- Job: the long bottom member of a welded, eight-sided cabinet frame for an outdoor drone station.
- Datum: middle of the wall's outer face, x along the wall.
- Its outer face runs 818 mm from corner to corner. At each end it meets a 30 mm square steel tube that turns 45° inward.
- Two 30 mm square posts stand on it at x = ±394. Steel corner plates are welded under it from x = ±257 to ±407; each rests on a foot at x = ±476, 100 mm in from the outer face.
- A 1.5 mm wall panel lies on the outer face, held by removable M4 screws at x = ±120 and ±360, at mid-height.
- A 1.5 mm floor sheet lies underneath, held by M4 screws at x = ±200, on the centre line.
- Load: up to 330 N down through each post.
- Outdoors; rain can get inside the cabinet.
- 80 a year.

The sill has to close a ring with its neighbours and give two sheets something to screw to. I use the same 30 mm square S235 tube as the members it meets, with a 2 mm wall, so that the joints are flush all round.

Each end is sawn at 22.5°, half of the 45° turn. The outer side keeps the full 818 mm and the inner side comes out at 793 mm. Both posts stand over the corner plates, but each plate's foot is 82 mm further out along the wall and 85 mm further in, 118 mm from the post's axis. That makes a moment of 330 N × 0.118 m = 39 N m. Even if this tube took all of it, with a section modulus of about 1860 mm³, the stress would be 21 N/mm², against a yield of 235 N/mm².

A 2 mm wall gives an M4 screw fewer than three turns of thread. The screws therefore go into rivet nuts, in 6 mm holes through one wall only: four in the outer face and two underneath. The two rows are staggered, so the nuts can't meet inside. The holes are drilled after welding, through a template for each sheet, because weld shrinkage would move them. Powder coating follows.

CAD program (build123d, mm):

```python
"""Side sill. The origin is in the middle of the tube, 15 inward from the datum on the outer face; -Y is outward and -Z down."""

import math
from build123d import *

CAB_X, CAB_Y, CAB_CORNER = 538, 468, 129  # half length, half width, corner cut
BASE_Z = 75
TUBE, INNER_TUBE, TUBE_WALL, TUBE_R = 30, 25, 2, 3
RING_MITRE = 22.5
RIVET_NUT = {4: (6, 10), 10: (13, 21)}
WALL_LENGTH = {"side": 2 * (CAB_X - CAB_CORNER), "end": 2 * (CAB_Y - CAB_CORNER), "corner": CAB_CORNER * math.sqrt(2)}
PANEL_SCREWS = {"side": (-360, -120, 120, 360), "end": (-290, 0, 290), "corner": (-55, 55)}
FLOOR_SCREWS = {"side": (-200, 200), "end": (-145, 145), "corner": (), "floor": (-440, -150, 150, 440)}
BAY_TOP = 510
BAY_FOOT, BAY_HEAD = BASE_Z + INNER_TUBE, BAY_TOP - INNER_TUBE
BULKHEAD_SCREW_Z = (130, 455)
PLATE_SCREW_X = (-220, 100, 220)
ENCODER_SCREW_Z = (275, 335)
X, Y, Z = Vector(1, 0, 0), Vector(0, 1, 0), Vector(0, 0, 1)
CUT = Mode.SUBTRACT


def rods(starts, way, d, length, mode=Mode.ADD):
    with Locations(*[Plane(Vector(p), z_dir=way).location for p in starts]):
        Cylinder(d / 2, length, align=(Align.CENTER, Align.CENTER, Align.MIN), mode=mode)


def holes(starts, way, d, depth):
    if starts:
        rods(starts, way, d, depth, CUT)


def plate(plane, points, thickness, radius=0, mode=Mode.ADD):
    with BuildSketch(plane) as outline:
        Polygon(*points, align=None)
        if radius:
            fillet(outline.vertices(), radius)
    extrude(outline.sketch, thickness, dir=plane.z_dir, mode=mode)


def mitre(length, width, height, angle):
    """Cuts both ends of a bar along X; its -Y side keeps the full length."""
    run = width * math.tan(math.radians(angle))
    plate(Plane.XY.offset(-height), [(-length / 2, -width / 2), (length / 2, -width / 2), (length / 2 - run, width / 2), (run - length / 2, width / 2)], 2 * height, mode=Mode.INTERSECT)


def square_tube(size, length, plane=Plane.YZ):
    with BuildSketch(plane) as section:
        RectangleRounded(size, size, TUBE_R)
        RectangleRounded(size - 2 * TUBE_WALL, size - 2 * TUBE_WALL, TUBE_R - TUBE_WALL, mode=CUT)
    extrude(section.sketch, length / 2, both=True)


def wall_seats(kind, under_floor=False):
    return [((x, -TUBE / 2, 0), -Y) for x in PANEL_SCREWS[kind]] + [((x, 0, -TUBE / 2), -Z) for x in FLOOR_SCREWS[kind] if under_floor]


BAY_MIDDLE = (BAY_FOOT + BAY_HEAD) / 2
PLATE_SEATS = [((x, -INNER_TUBE / 2, 0), -Y) for x in PLATE_SCREW_X]
RIVET_SEATS = {  # place and outward way of each M4 rivet nut
    "Side rail": wall_seats("side"),
    "End rail": wall_seats("end"),
    "Corner rail": wall_seats("corner"),
    "Side sill": wall_seats("side", under_floor=True),
    "End sill": wall_seats("end", under_floor=True),
    "Floor rail": PLATE_SEATS + [((x, 0, -INNER_TUBE / 2), -Z) for x in FLOOR_SCREWS["floor"]],
    "Cross rail": [((0, 0, -INNER_TUBE / 2), -Z)],
    "Bay post": [((-INNER_TUBE / 2, 0, z - BAY_MIDDLE), -X) for z in BULKHEAD_SCREW_Z] + [((0, INNER_TUBE / 2, z - BAY_MIDDLE), Y) for z in ENCODER_SCREW_Z],
    "Pad rail": PLATE_SEATS,
}


def rivet_holes(piece):
    for at, way in RIVET_SEATS[piece]:
        holes([at], -way, RIVET_NUT[4][0], TUBE_WALL)


piece = "Side sill"
kind = "side"

with BuildPart() as rail:
    square_tube(TUBE, WALL_LENGTH[kind])
    mitre(WALL_LENGTH[kind], TUBE, TUBE, RING_MITRE)
    rivet_holes(piece)

result = rail.part
```
